This is the back half of a hand-held repeating pipette, 200 mm tall; it carries the whole mechanism during assembly and hangs on the user's forefinger while the thumb pushes with up to 30 N. Measured from the tip's axis and the foot, the front shell meets it 6 mm in front and is held by six 2.2 mm screws; a 23.5 mm tip flange enters from below and seats 8 to 12 mm up; a carriage 10 mm wide, with wings 12.8 mm across, slides 51 mm, its lower wings stopping at 39 mm and its upper ones at 109; a lever turns on a 2 mm pin 8 mm behind and 128.5 mm up; and a setting wheel's eccentric axle lies 168.5 mm up, its journal 0.5 mm right of the middle as seen from the front. Two hooks that hold the flange swing on 3 mm trunnions, 10 mm each side of the middle and 29 mm up. A volume card of 16.4 by 32 mm lies on the back, under a clip that slides on from above. When the tip is nearly empty, two pawl lugs must land 117.5 mm up and 4.1 mm in front, 2.4 to 4.2 mm each side of the middle, with 62 N between them. It is wiped with isopropanol, and 20,000 are needed a year.

Everything must lie in this half before the case closes, so bearings, rails and stops are ribs that face the open front. At 20,000 a year I mould it in PC, with 2 mm walls, thinned to about 1.1 mm beside the flange hooks, 1.4 mm main ribs and 0.6° of draft. Alcohol on PC under screw stress has to be tested.

- The foot plate, with the 24 mm mouth for the flange, belongs wholly to this shell, so no seam crosses the mouth.
- Rails 10.4 mm apart guide the carriage. Ribs end at 38.95 and begin at 109.05 mm to stop its wings.
- The pivot pin lies in open notches, so the lever can be laid in from the front.
- Two ledges beside the middle take the pawl's lugs. Cross ribs tie them to the ledges at the sides.
- The finger rest is about 27 mm wide and curls down at its end, so the handle hangs without being gripped. It is cored from inside at its thick root. A thicker rest, with a core only 16 mm wide, would keep up to 6 mm of solid PC behind the core and about 5 mm beside it, which would sink and form voids. So the core widens to 20 mm above 133.5 mm and leaves about 2.5 mm beside it, and the rest behind it thins to 3 mm, with about 4 mm just behind the core, where the walls run together. If the finger carries 30 N 16 mm out along the thin part, that bends at about 17 MPa; PC yields at about 60. Lower down, a wider core would be trapped behind the pivot bearings and the ribs that hold the lever down. About 5 mm stays solid there, so the first mouldings must be cut open to look for voids.
- The back has a dovetail and a shallow recess for a volume card.

The part in FreeCAD (millimetres):

```python
"""Rear shell."""

import FreeCAD as App
import Part
from FreeCAD import Vector
from math import asin, cos, degrees, hypot, radians, sin, sqrt, tan

DRAFT, PLAY, RIB = 0.6, 0.2, 1.4
SLOPE = tan(radians(DRAFT))
CORNER_R = 0.9
PIN = 2
BALL = 4
SNUG = 0.05
LENGTH, HALF, FRONT, BACK, SEAM, WALL, EDGE = 200, 15.5, -15.5, 14, -6, 2, 1.7
BODY = [  # z, half width, front, back
    (0, 17.5, -17, 15.5), (10, 17.4, -17, 15.5), (20, 17.2, -16.8, 15.3), (30, 16.8, -16.5, 15), (40, 16.3, -16.1, 14.6),
    (50, 15.8, -15.7, 14.2), *[(z, HALF, FRONT, BACK) for z in range(60, 100, 10)],
    (100, HALF, FRONT, 13.8), (110, HALF, FRONT, 12), (120, HALF, FRONT, 11.3), (130, HALF, FRONT, 13.7),
    *[(z, HALF, FRONT, BACK) for z in range(140, LENGTH + 1, 10)]]
FINGER_REST = [  # underside (y, z), top (y, z), half width
    ((5, 120), (5, 151), 13.8), ((11, 125.5), (11, 145), 13.2), ((16, 130), (16, 141.3), 12.7),
    ((21, 132.8), (21, 137.4), 12.7), ((28, 133.8), (28.3, 136.8), 13.1), ((35, 132.4), (36.3, 135.1), 13.4),
    ((40.5, 129), (42.6, 131.1), 12.5), ((44, 125), (46.5, 126.6), 9.5), ((45.8, 122.3), (48.3, 123.6), 5),
    ((46.9, 121.8), (47.7, 122.2), 1.5)]
REST_CORE = [(2, 10.6, 133.5, 143.5), (11, 10.4, 133.6, 142), (15.5, 10.2, 133.8, 138.8), (19.5, 10, 134.5, 135.8)]  # above the ribs that hold the lever down
REST_CORE_LOW = [(2, 8.2, 128, 138), (11, 8, 129, 138), (15.5, 7.8, 132.3, 137), (18.5, 7.5, 134.8, 135.6)]  # between the pivot bearings
TAB_W = 9
TAB_H = 4.2
SCREWS = [(side * x, z) for x, z in ((9.4, 47), (9.4, 104), (5.2, 193)) for side in (1, -1)]
SCREW = 2.2
SCREW_SEAT = 4.5
SCREW_FLOOR = 2.3
BOSS_JOINT = -2
COUNTERBORE = 4.6
CLIP_Z = 162
CLIP_BED = 10.3
DOVETAIL_W = 19.8
DOVETAIL_TOP = 12.3
CARD_W, CARD_H, CARD_T, CARD_Z, CLIP_PIP_Z = 16.4, 32, 0.3, 179.6, 198
FLANGE_Z = (8, 12)
SEAT, RING, RING_FLATS, RING_T, RING_DROP, RING_LIFT, RING_SPRING_X = 24, 29, 23.2, 1.6, 2, 0.15, 7.8
HOOK_X = 10
HOOK_Z = 29
HOOK_T = 13
TRUNNION = 3
RELEASE_Y = (-12, -10)
WEDGE_Z = (16, 20)
GUIDE_Z = 23.1
KEY_W = 20
KEY_H = 24
KEY_Z = 15.2
KEY_TRAVEL = 2.5
TRAVEL = 51
CARRIAGE_HALF = 5
CARRIAGE_BACK = 6.8
CARRIAGE_Z = (31, 58)
WING_Z = 39
LOCK_Y = 2.5
LOCK_Z = 45
LOCK_SWING = 12
LOCK_FLOAT = 0.25
CLAW_W = 5.2
HEEL_Z = (15, 18)
RACK_ROOT = -2.5
RACK_BACK = 1
PITCH = 0.5
TOOTH = 0.3
PIVOT_Y, PIVOT_Z, SWING, PAWL_ARM = 8, 128.5, 30, 15.8
STUD_Y, STUD_Z, STUD_R, RETURN_X = -2, 130.4, 1.3, 7.2
PAWL_NOSE = (5.1, -13.4)
PAWL_TEETH = 3
PAWL_BACK = 20
CATCH_X = (2.4, 4.2)
CATCH_LAND = 0.9
CATCH_RAKE = 9
COVER_HALF = 4
COVER_Y = (-4, 2.6)
COVER_WING = (-0.6, 1)
COVER_SEAT = 143.4
WHEEL_R = 17.8
WHEEL_Z = 168.5
WHEEL_Y = (-8.3, -4.3)
DETENT_R = 14.4
DIMPLE = 0.95
JOURNALS = (5.4, 4.4)
THROW = 0.5
WHEEL_SEAT = -3.95
SMALL_SPRING = (0.3, 3.2, 6, 9, 6)
DETENT_SPRING = (0.5, 4, 5, 9, 6.5)
ABUTMENT_SPRING = (0.6, 4, 6, 9, 6.5)
RETURN_SPRING = (0.6, 5.4, 12, 23.5, 18.5)


def polar(r, angle, centre=(0, 0)):
    return centre[0] + r * cos(radians(angle)), centre[1] + r * sin(radians(angle))


def swung(point, angle, centre):
    """Where a point of a lever, measured from its pivot, lies when the lever is turned."""
    return polar(point[1], angle + 90, polar(point[0], angle, centre))


def nest(wire, outside, *_):
    """From a ball's centre to the end of the spring that it sits in."""
    return sqrt((BALL / 2)**2 - (outside / 2 - wire)**2)


PAWL_Y, PAWL_Z = polar(PAWL_ARM, 180 - SWING / 2, (PIVOT_Y, PIVOT_Z))
PAWL_L = hypot(*PAWL_NOSE)
FREE_TILT = degrees(asin((COVER_Y[0] - PAWL_Y) / PAWL_L) - asin(PAWL_NOSE[0] / PAWL_L))
LUG = (PAWL_NOSE[0] - TOOTH, PAWL_NOSE[1] - (PAWL_TEETH - 1) * PITCH)
CATCH = swung(LUG, FREE_TILT, (PAWL_Y + 0.35, PAWL_Z - PLAY))
LEDGE_Z = (CARRIAGE_Z[1] + TRAVEL, STUD_Z - STUD_R - RETURN_SPRING[4])
POST_HALF = STUD_Z + STUD_R + SNUG - PIVOT_Z
RING_TOP = FLANGE_Z[1] + RING_T
WHEEL_BALL_Y = WHEEL_Y[1] - DIMPLE + BALL / 2 / sin(radians(60))
BALL_NEST = nest(*DETENT_SPRING)
DETENT_L = BALL_NEST + DETENT_SPRING[4]


def loop(points):
    """The closed polygon through these points."""
    corners = [Vector(*p) for p in points]
    return Part.makePolygon([*corners, corners[0]])


def block(x0, x1, y0, y1, z0, z1):
    return Part.makeBox(x1 - x0, y1 - y0, z1 - z0, Vector(x0, y0, z0))


def frustum(*ends):
    """A solid between two rectangles: x, x, z, z at y."""
    return Part.makeLoft([loop([(x0, y, z0), (x1, y, z0), (x1, y, z1), (x0, y, z1)]) for x0, x1, z0, z1, y in ends], True, True)


def rib(x0, x1, z0, z1, top, root, slope=SLOPE):
    """A block with these sizes at y = top, which grows by the draft toward y = root."""
    g = abs(root - top) * slope
    return frustum((x0, x1, z0, z1, top), (x0 - g, x1 + g, z0 - g, z1 + g, root))


def rib_pairs(rows, root):
    """Ribs on both sides; one that starts at x = 0 runs right across."""
    return [rib(a, b, *rest, root) for x0, x1, *rest in rows for a, b in ([(x0, x1), (-x1, -x0)] if x0 else [(-x1, x1)])]


def boss(x, z, d, top, root):
    """A round boss or hole, d across at y = top, which grows by the draft toward y = root."""
    high = abs(root - top)
    return Part.makeCone(d / 2, d / 2 + high * SLOPE, high, Vector(x, top, z), Vector(0, root - top, 0))


def turned(*outline):
    """The outline (r, z) revolved about z."""
    return Part.Face(loop([(0, r, z) for r, z in outline])).revolve(Vector(0, 0, 0), Vector(0, 0, 1), 360)


def oval(angle, n):
    """A point of the unit oval: n = 2 is a circle, 4 nearly a square."""
    c, s = polar(1, angle)
    return polar((abs(c)**n + abs(s)**n)**(-1 / n), angle)


def clamped_spline(points, start, end):
    """The cubic spline through points one parameter step apart, with these derivatives at its ends."""
    last = len(points) - 1
    ways = [start, *[Vector(0, 0, 0)] * (last - 1), end]
    for _ in range(40):
        for i in range(1, last):
            ways[i] = ((points[i + 1] - points[i - 1]) * 3 - ways[i - 1] - ways[i + 1]) / 4
    inner = [points[i] * 2 - points[i + 1] + (ways[i] * 2 + ways[i + 1]) / 3 for i in range(1, last)]
    poles = [points[0], points[0] + start / 3, *inner, points[-1] - end / 3, points[-1]]
    curve = Part.BSplineCurve()
    curve.buildFromPolesMultsKnots(poles, [4, *[1] * (last - 1), 4], [float(i) for i in range(last + 1)], False, 3)
    return curve.toShape()


def paddle(rows, lower=2.6, upper=2.6):
    """A smooth body through ovals: underside (y, z), top (y, z), half width."""
    wires = []
    for under, top, half in rows:
        a, b = Vector(0, *under), Vector(0, *top)
        units = [oval(t, upper if t % 360 < 180 else lower) for t in range(90, 450, 15)]
        points = [(a + b) / 2 + (b - a) / 2 * v + Vector(half * u, 0, 0) for u, v in units]
        curve = Part.BSplineCurve()
        curve.interpolate(Points=points, PeriodicFlag=True, Parameters=[float(i) for i in range(25)])
        wires.append(Part.Wire([curve.toShape()]))
    return Part.makeLoft(wires, True, False, False, 8)


def knob(rows, lower=2.6, upper=2.6):
    return paddle([((y, z0), (y, z1), half) for y, half, z0, z1 in rows], lower, upper)


def half_body(side, inset=0, past=0):
    """The front (-1) or rear (1) half of the housing, inset from its skin and reaching past the seam."""
    wires = []
    for z, half, front, back in BODY:
        half, high = half - inset, abs((back if side > 0 else front) - SEAM) - inset
        end = (z == 0) - (z == LENGTH)
        place = lambda x, h: Vector(x, SEAM + side * h, z + end * (inset + h * SLOPE))
        units = [oval(t, 4 if side > 0 else 2.6) for t in range(0, 181, 15)]
        points = [place((half - 2 * SLOPE * high * v) * u, high * v) for u, v in units]
        ways = [(place(-2 * SLOPE, way) - place(0, 0)) * (high * radians(15)) for way in (1, -1)]
        arch = clamped_spline(points, *ways)
        corners = [points[-1], *([place(-half, -past), place(half, -past)] if past else []), points[0]]
        wires.append(Part.Wire([arch, *Part.makePolygon(corners).Edges]))
    body = Part.makeLoft(wires, True, False, False, 8)
    if inset:
        return body
    return body.makeFillet(EDGE, [e for e in body.Edges if e.BoundBox.YLength > 5])


def key_room():
    ends = []
    for y, play in ((-19, 0.25), (19, -0.2)):
        ellipse = Part.Ellipse(Vector(0, y, KEY_Z + KEY_H / 2 + play), Vector(KEY_W / 2 + play, y, KEY_Z), Vector(0, y, KEY_Z))
        ends.append(Part.Wire([ellipse.toShape()]))
    return Part.makeLoft(ends, True, True)


def wheel_room():
    room = turned(
        (12.5, WHEEL_Y[0] - 0.4), (15.4, WHEEL_Y[0] - 0.4), (WHEEL_R + 0.8, -6.6), (WHEEL_R + 0.9, SEAM),
        (WHEEL_R + THROW + PLAY, WHEEL_Y[1] + 0.5), (12.5, WHEEL_Y[1] + 0.5))
    return room.rotated(Vector(0, 0, 0), Vector(1, 0, 0), -90).translated(Vector(0, 0, WHEEL_Z))


def seat_room():
    """Mouth with lead-in, guide for the flange, and the room in which the abutment moves."""
    low, high, r, flat = FLANGE_Z[1] - RING_DROP, RING_TOP + RING_LIFT, RING / 2 + PLAY, RING_FLATS / 2 + PLAY
    mouth = turned((0, -1), (SEAT / 2 + 1.8, -1), (SEAT / 2, 0.8), (SEAT / 2, low), (0, low))
    guide = turned((0, low), (r, low), (r, high), (0, high)).common(block(-13, 13, -flat, flat, 0, 20))
    return mouth.fuse(guide).removeSplitter()


def hook_room():
    return rib_pairs([(0, 15.6, 3, 19, 5), (0, 15.2, 3.2, 14, HOOK_T / 2 + 0.3), (0, 15.25, 18, 33, 2.8)], SEAM - 1)


def catches():
    """Two ribs beside the rack. The pawl's lugs pass in front of their ledges only while the rack holds up the cover's leaf."""
    (y, z), face, nook, (x0, x1) = CATCH, RACK_ROOT, polar(1.2, CATCH_RAKE, CATCH), CATCH_X
    outline = [(face, LEDGE_Z[0]), (18, LEDGE_Z[0]), (18, z + 3), (nook[0], z + 3), nook, CATCH,
               (y, z - CATCH_LAND), (face, z - CATCH_LAND - (face - y) * tan(radians(PAWL_BACK)))]
    profile = Part.Face(loop([(-x1 - 1, *p) for p in outline])).extrude(Vector(2 * (x1 + 1), 0, 0))
    return [profile.common(plate) for plate in rib_pairs([(x0, x1, LEDGE_Z[0] + 0.2, z + 1.8, y - 0.1)], 17)]


def dovetail():
    """It narrows upward, so that the clip runs free until it is home."""
    top, root = DOVETAIL_W / 2 + 0.2, DOVETAIL_W / 2 - 0.9
    y0, y1 = CLIP_BED - 0.6, DOVETAIL_TOP + 0.5
    lean = (top - root) / (y1 - y0)
    high = LENGTH - CLIP_Z + 2
    ends = []
    for h in (0, high):
        g, z = h * SLOPE, CLIP_Z - 1 + h
        a = root + lean * g - g * hypot(1, lean)
        b = top - lean * g - g * hypot(1, lean)
        ends.append(loop([(-a, y0 + g, z), (a, y0 + g, z), (b, y1 - g, z), (-b, y1 - g, z)]))
    return Part.makeLoft(ends, True, True)


def rear_room():
    """The inside of the rear shell, rounded where end walls and cross ribs meet its wall."""
    ribs = [  # x, x, z, z, top
        (CATCH_X[1] + 0.25, HALF, LEDGE_Z[0] + 0.05, LEDGE_Z[1] - 0.05, -5),  # stop the carriage, seat the return springs
        (8.6, HALF, PIVOT_Z + POST_HALF, PIVOT_Z + POST_HALF + RIB, -3.5),  # hold the lever down while the case is open
        (10.2, HALF, PIVOT_Z - POST_HALF - RIB, PIVOT_Z - POST_HALF, -3.5),  # with them, locate the front shell's posts
        (COVER_HALF + PLAY, HALF, 158.8, 160.2, COVER_Y[0] + 0.5)]  # hold the cover sideways, and stop it while the wheel is out
    room = half_body(1, WALL).translated(Vector(0, -SNUG, 0))
    room = room.cut(block(-HALF, HALF, CLIP_BED - 1.8, 18, CLIP_Z - WALL, LENGTH))
    for cross_rib in rib_pairs(ribs, BACK):
        room = room.cut(cross_rib)
    wall, roof = max(room.Faces, key=lambda f: f.Area), max(room.Faces, key=lambda f: f.CenterOfMass.z)
    room = room.makeFillet(CORNER_R, [max(roof.Edges, key=lambda e: e.CenterOfMass.y),
                                      *[e for e in wall.Edges if e.BoundBox.YLength > 10]])
    return room.fuse(block(-7.3, 7.3, 0, CLIP_BED, CLIP_Z + WALL, 188))


rail = CARRIAGE_HALF + PLAY
# The heel swings under the rails' ends: open, the carriage cannot rise.
rail_end = swung((CARRIAGE_BACK - LOCK_Y, HEEL_Z[1] - LOCK_Z), LOCK_SWING, (LOCK_Y, LOCK_Z))[1] + LOCK_FLOAT + 0.3
tower_top, spring_z = RELEASE_Y[1] + SMALL_SPRING[4], RING_TOP + ABUTMENT_SPRING[4]
ribs = [  # x, x, z, z, top
    (6.2, 7.7, 1, 16, 8),  # guide flange and abutment
    (5.8, 11.5, spring_z + 0.05, spring_z + 1.4, tower_top),  # seat the abutment's springs, guide the wedges
    (10.1, 11.6, WEDGE_Z[0] + 0.5, spring_z + 1.4, 1 - HOOK_T / 2 + KEY_TRAVEL),  # stop the wedges
    (HOOK_X - 2, HOOK_X - 0.6, GUIDE_Z, HOOK_Z, HOOK_T / 2 + 0.5),  # brace the hooks' bearings
    (rail, rail + RIB, 31, WING_Z - 0.05, -2),  # seat the hook springs, stop the carriage
    (rail, rail + RIB, WING_Z - 1, LEDGE_Z[1] - 0.5, 2),  # carriage rails
    (CLAW_W / 2 + 0.35, 4.1, rail_end, LEDGE_Z[0] + 0.6, CARRIAGE_BACK + PLAY),  # back the carriage, and keep the claw shut once it has risen
    (CATCH_X[0] + 0.5, RETURN_X, LEDGE_Z[0] + 0.2, LEDGE_Z[1] - 0.2, RACK_ROOT + 0.2),  # tie the catches to them
    (RETURN_X - 0.7, RETURN_X + 0.7, LEDGE_Z[1] - 1, 116, STUD_Y + 3.5), (RETURN_X + 3, RETURN_X + 4.3, LEDGE_Z[1] - 1, 114, -4),  # keep the springs
    (0, RIB / 2, LEDGE_Z[0], 119, RACK_BACK + SNUG),  # backs the rack against the pawl's thrust, to its last tooth
    (8.4, HALF, PIVOT_Z - POST_HALF - 0.3, PIVOT_Z + POST_HALF + 0.3, PIVOT_Y - 0.8),  # pivot bearings
    (COVER_HALF + PLAY, COVER_HALF + PLAY + RIB, 142, 165, COVER_WING[1] + PLAY),  # guide the cover
    (0, COVER_HALF + 1, COVER_SEAT - 1.3, COVER_SEAT - 0.05, COVER_Y[1] + SNUG),  # backs it, and seats its spring
    (0, 0.9, WHEEL_Z, WHEEL_Z + DETENT_R, WHEEL_SEAT + 0.5),  # braces the axle's boss
    (8.8, 10.3, WHEEL_Z - 4, WHEEL_Z + 4, WHEEL_SEAT)]  # back the wheel
inner = rib_pairs(ribs, 18) + catches()
for x, z in SCREWS:
    inner += [boss(x, z, 5, BOSS_JOINT, 3), boss(x, z, 7, SCREW_FLOOR, 18)]
for side in (1, -1):
    inner.append(boss(side * RING_SPRING_X, GUIDE_Z, 5, tower_top, 18))
    inner.append(boss(side * HOOK_X, HOOK_Z, TRUNNION + 2.6, HOOK_T / 2 + PLAY, 18))
inner += [boss(0, WHEEL_Z + DETENT_R, BALL + 3, WHEEL_SEAT, 18), boss(THROW, WHEEL_Z, JOURNALS[1] + 2.6, WHEEL_SEAT, 18)]
inside = inner[0].multiFuse(inner[1:]).removeSplitter().common(half_body(1, 1, 1))

part = half_body(1).fuse(paddle(FINGER_REST, 3.2))
root_edges = [e for e in part.Edges if e.BoundBox.ZMin > 100 and e.BoundBox.ZMax < 160 and e.BoundBox.YMax < BACK + 4]
part = part.makeFillet(EDGE, root_edges)  # the finger rest's root
for room in (rear_room(), knob(REST_CORE, 4), knob(REST_CORE_LOW), *hook_room()):
    part = part.cut(room)
tab = rib(-TAB_W / 2, TAB_W / 2, 1, TAB_H, -18, BACK).cut(key_room())
foot = rib(-20, 20, -5, WALL - 0.2, SEAM - 14, SEAM + 1).fuse(tab)
part = part.fuse(half_body(-1).common(foot))  # foot plate, on which the front shell ends
part = part.fuse(rib(-TAB_W / 2 - PLAY, TAB_W / 2 + PLAY, 1, TAB_H + PLAY, 0, BACK))  # fills what the tab hides from the core
part = part.fuse(inside).removeSplitter()
pad = dovetail().common(block(-HALF, HALF, 0, DOVETAIL_TOP, 0, LENGTH + 2))
part = part.cut(block(-HALF, HALF, CLIP_BED, 18, CLIP_Z, LENGTH + 0.5).cut(pad))
card_x, card_z = CARD_W / 2 + PLAY, CARD_H / 2 + PLAY
card = block(-card_x, card_x, DOVETAIL_TOP - CARD_T, DOVETAIL_TOP, CARD_Z - card_z, CARD_Z + card_z)
part = part.cut(card.makeFillet(1.2, [e for e in card.Edges if e.Length < 1]))
part = part.fuse(Part.makeCone(0.3, 2, 0.6, Vector(0, DOVETAIL_TOP + 0.6, CLIP_PIP_Z), Vector(0, -1, 0)))  # the clip snaps over it
part = part.cut(seat_room())
part = part.cut(wheel_room().cut(block(-11, 11, -20, 0, 140, 195)))
x, y0, y1, r = -11.15, PIVOT_Y - 2, PIVOT_Y, PIN / 2
low0, low1 = Vector(x, y0, PIVOT_Z - r), Vector(x, y1, PIVOT_Z - r)
high0, high1 = Vector(x, y0, PIVOT_Z + r), Vector(x, y1, PIVOT_Z + r)
slot = Part.Wire([
    Part.LineSegment(low0, low1).toShape(), Part.Arc(low1, Vector(x, y1 + r, PIVOT_Z), high1).toShape(),
    Part.LineSegment(high1, high0).toShape(), Part.Arc(high0, Vector(x, y0 - r, PIVOT_Z), low0).toShape()])
part = part.cut(Part.Face(slot).extrude(Vector(2 * 11.15, 0, 0)))
holes = []
for x, z in [*SCREWS, (THROW, WHEEL_Z)]:
    holes += [boss(x, z, SCREW + 0.2, BOSS_JOINT, 6), boss(x, z, COUNTERBORE, SCREW_SEAT, 18)]
holes += [boss(x, GUIDE_Z, 2.25, 12.5, tower_top) for x in (RING_SPRING_X, -RING_SPRING_X)]
holes += [boss(0, WHEEL_Z + DETENT_R, d, floor, SEAM) for d, floor in ((BALL + PLAY, WHEEL_BALL_Y + DETENT_L), (2.6, 10))]
holes.append(boss(THROW, WHEEL_Z, JOURNALS[1] + 0.1, SCREW_FLOOR, SEAM))
holes += [boss(x, HOOK_Z, TRUNNION + 0.1, 11, 0) for x in (HOOK_X, -HOOK_X)]
for hole in holes:
    part = part.cut(hole)

result = part.removeSplitter()
Part.show(result)
```
